Beside a 40 kg fuel cell stack, a plastic cable terminal needs a metal support that also protects its outer side: if the support catches while the stack is lowered, its tip must bear all 392 N. From the centre of the stack's lower plate, on its underside, the plate ends at x = -75 and has three M5 threads at x = -70, y = -18, 0 and 18; the terminal's foot is level with that underside, reaches out to x = -134.3, runs from y = -27 to 125 and has M5 threads at x = -84 and -128, y = ±21. Straps leave 57 mm free between them at the plate's edge and stand out to x = -77.5 beside the support, or -78 once the cells have swollen; they are hung after the support is fitted, and their loops, 13.6 mm thick, come down through rebates in the plate's edge that end at x = -66.5. Springs begin at x = -16, and a yoke comes within 7.8 mm below; the cable, clamped at y = 119, may be pushed with 100 N a further 250 mm to the rear, and 500 supports are needed a year.

Plate and terminal foot lie in one plane, so a flat piece of 6.35 mm 6061-T6 does the job with no bend. It is cut to outline.

The table under the terminal reaches x = -136, 1.7 mm beyond the plastic, so a knock meets metal first. With the stack's weight on that edge, the arm bends at the plate's edge: 392 N x 61 mm / (54 x 6.35² / 6 mm³) = 66 MPa.

The arm is 54 mm wide, which leaves 1.5 mm to each strap. It also has to resist twisting when the cable is pushed up or down: 100 N x 369 mm / (0.31 x 54 x 6.35² mm³) = 55 MPa in shear. Both are well within the alloy's strength.

Inward the arm runs on to x = -36. When the table is pressed down, that end bears on the plate 34 mm behind the screws and relieves them. When the tip catches, it is pushed up instead, and the screws hold it from 5 mm inside the plate's edge: 392 N x 61 mm / 5 mm = 4.8 kN, or 1.6 kN each, which M5 screws bear. Below, 1.4 mm remains to the raised yoke.

Round its four screws the table is 60 mm long in y. The terminal's foot runs on to y = 125, so with that alone a knock behind y = 30 would still meet plastic, on 95 of its 152 mm. The table's outer part, from x = -136 to -100, therefore runs on to y = 127. With the stack's weight on its rear end, this strip bends with 392 N x 97 mm / (36 x 6.35² / 6 mm³) = 157 MPa and twists the arm with 392 N x 127 mm / (0.31 x 54 x 6.35² mm³) = 74 MPa, which the alloy bears. The twist adds at most 392 N x 127 mm / 36 mm = 1.4 kN to one outer screw in the plate, which then holds 3.0 kN; an M5 bears that too.

The table is also wider than the space between the straps. If it began at x = -78, it would leave them no gap once the cells have swollen, and leave their 13.6 mm loops only 11.5 mm to come down through. It begins at x = -82, which leaves the straps 4 mm and gives the loops 15.5 mm.

CAD program (build123d, mm):

```python
"""Lower terminal bracket. Its underside is at z = 0; its top, at z = 6.35, lies against the lower plate's underside."""

from build123d import *

WIDTH = 150
LOWER_WALL = 10
HANDLE_SPAN = 96
POST_D = 24
TERMINAL_X = 106
TERMINAL_BRACKET_T, TABLE_W, ARM_W, ARM_X = 6.35, 60, 54, (HANDLE_SPAN - POST_D) / 2
LOWER_FIXINGS = [((LOWER_WALL - WIDTH) / 2, y) for y in (-18, 0, 18)]  # M5, up into the lower plate's wall
TABLE_X, STRIP_X, STRIP_Y = 82, 100, 127  # the table begins clear of the straps' loops, and its outer strip runs on past the foot's rear end
BASE_SCREW_X = 22
BASE_SCREW_Y = 21
BASE_HOLE = 5.5


def block(left, right, low, high):
    return [(left, low), (right, low), (right, high), (left, high)]


def terminal_bracket_outline(fixings, hole):
    """An arm between two straps, and a table whose outer strip stands out along the whole of the terminal's foot, so that a knock meets metal."""
    with BuildSketch(mode=Mode.PRIVATE) as outline:
        Polygon(*block(-TERMINAL_X, -ARM_X, -ARM_W / 2, ARM_W / 2), align=None)
        tip, side = TERMINAL_X + TABLE_W / 2, TABLE_W / 2
        Polygon((-tip, -side), (-TABLE_X, -side), (-TABLE_X, side), (-STRIP_X, side), (-STRIP_X, STRIP_Y), (-tip, STRIP_Y), align=None)
        fillet(outline.vertices(), 1.4)
        with Locations(*fixings):
            Circle(hole / 2, mode=Mode.SUBTRACT)
        with Locations((-TERMINAL_X, 0)), GridLocations(2 * BASE_SCREW_X, 2 * BASE_SCREW_Y, 2, 2):
            Circle(BASE_HOLE / 2, mode=Mode.SUBTRACT)
    return outline.sketch


with BuildPart() as bracket:
    extrude(terminal_bracket_outline(LOWER_FIXINGS, BASE_HOLE), amount=TERMINAL_BRACKET_T)

result = bracket.part
```
